Two of these, 200 a year in all, carry the jaws of a bottle gripper. Each hangs on two parallel arms, so it moves sideways without tilting. With the origin on the tool's axis at its mounting face, x outward and y along the tool, the arms' 4 mm pins stand at (30.7, 112.3) and (15.7, 124.3) when the jaws are shut. The first pin sits in a fork 11.4 mm wide, the second between two plates 12 mm apart. The jaw is a bar 24 mm wide whose back lies at x = 12 from y = 133 to 160 and then bends outward round the bottle, with M3 threads at y = 142 and 154. The jaw presses on the bottle with 51 N at y = 213. The pins swing 49° at each grip, and wine will drip on the whole thing.

The grip acts far beyond the pins, so bending decides. About the first pin it is 51 × 101 = 5.1 N m, which the two arms take as a couple. Square to them the pins are 14 mm apart, so each arm sees about 370 N. Bronze bushes 10 mm long carry that at 370 / (4 × 10) = 9 MPa; the finger's holes are reamed to press them in.

The piece is milled from 6061-T6 and black anodised against the wine. It has two widths: 24 mm where the jaw lies on it, and a tongue of 11 mm that enters the fork and passes between the plates. Sheet could not give both.

Behind the jaw it is 5 mm thick. The weakest section is at the first screw, where hole and countersink leave a section modulus of about 79 mm³: 51 × 71 / 79 = 46 MPa, low for this alloy. Two countersunk M3 holes keep the back smooth. The tip ends at y = 166, past the second screw, with a slope on its inner side that clears the jaw's bend.

The model, in build123d:

```python
"""Finger."""

from collections import namedtuple
from functools import cache
from build123d import *

PRESS = 0.02
BUSH_D = 6
KNUCKLE_PIVOT = Vector(35, 57.5)
LINK_PIVOT = Vector(20, 69.5)
LINK_LONG = 55
SHUT_ANGLE = -4.5
TONGUE = 11
BAR_BACK = 12
BAR_FROM = 133
BAR_SCREWS = (142, 154)
TIP_THICK = 5
TIP_END = 166
JAW_WIDE = 24
PITCH = {2.5: 0.45, 3: 0.5, 4: 0.7, 5: 0.8, 6: 1, 8: 1, 12: 1, 16: 1.5}
CLEAR = {2.5: 2.9, 3: 3.4, 4: 4.5, 5: 5.5, 6: 6.6}
DOWN = (Align.CENTER, Align.CENTER, Align.MAX)
Holes = namedtuple("Holes", "places kind d depth sink", defaults=(0,))  # each place looks out of its hole; kind: drill, flat, ream, tap, tap through


def facing(at, out, along=None):
    return Plane(at, x_dir=along, z_dir=out).location


def drill(patterns):
    """Cuts hole patterns into the part that is being built; a blind thread has its core hole three pitches deeper."""
    for h in patterns:
        with Locations(*h.places):
            Cylinder(h.d / 2, h.depth, align=DOWN, mode=Mode.SUBTRACT)
            if h.kind == "tap":
                Cylinder(core_drill(h.d) / 2, h.depth + 3 * PITCH[h.d], align=DOWN, mode=Mode.SUBTRACT)
            if h.sink:
                Cone(0, h.sink / 2, h.sink / 2, align=DOWN, mode=Mode.SUBTRACT)


def core_drill(d):
    return round(d - PITCH[d], 2)


def rounded(corners):
    """A flat outline through corners (x, y) or (x, y, radius)."""
    with BuildSketch(mode=Mode.PRIVATE) as outline:
        with BuildLine():
            Polyline([corner[:2] for corner in corners], close=True)
        make_face()
        for x, y, radius in (corner for corner in corners if len(corner) > 2):
            fillet(outline.vertices().sort_by_distance((x, y, 0))[0], radius)
    return outline.sketch


def polar(length, angle):
    return Vector(length, 0).rotate(Axis.Z, angle)


KNUCKLE_TOP, LINK_TOP = (pivot + polar(LINK_LONG, 90 - SHUT_ANGLE) for pivot in (KNUCKLE_PIVOT, LINK_PIVOT))


def pin_holes(spots, z, d, depth):
    return Holes([Pos(spot.X, spot.Y, z) for spot in spots], "ream", d, depth)


TIP_BACK, TONGUE_END = BAR_BACK + TIP_THICK, BAR_FROM - 2


def finger_outline():
    (ax, ay, _), (bx, by, _) = KNUCKLE_TOP, LINK_TOP
    return rounded([(ax - 0.5, ay - 7.5, 5), (ax + 8, ay + 1, 5), (TIP_BACK + 5, BAR_FROM - 4, 10), (TIP_BACK, BAR_FROM + 4, 10), (TIP_BACK, TIP_END, 1), (BAR_BACK, TIP_END - 6),
                    (BAR_BACK, by + 6, 4.5), (bx - 6.5, by - 2.5, 4)])


def bar_screw_places(x):
    return [facing((x, y, 0), (1, 0, 0)) for y in BAR_SCREWS]


def finger_holes():
    return [pin_holes([KNUCKLE_TOP, LINK_TOP], TONGUE / 2, BUSH_D - PRESS, TONGUE), Holes(bar_screw_places(TIP_BACK), "drill", CLEAR[3], TIP_THICK, 2.24 * 3 + 0.4)]


@cache
def make_finger():
    with BuildPart() as finger:
        extrude(finger_outline(), amount=JAW_WIDE / 2, both=True)
        with Locations(*[(KNUCKLE_TOP.X, TONGUE_END - 20, side * (TONGUE / 2 + 5)) for side in (-1, 1)]):
            Box(50, 40, 10, mode=Mode.SUBTRACT)
        drill(finger_holes())
    return finger.part


result = make_finger()
```
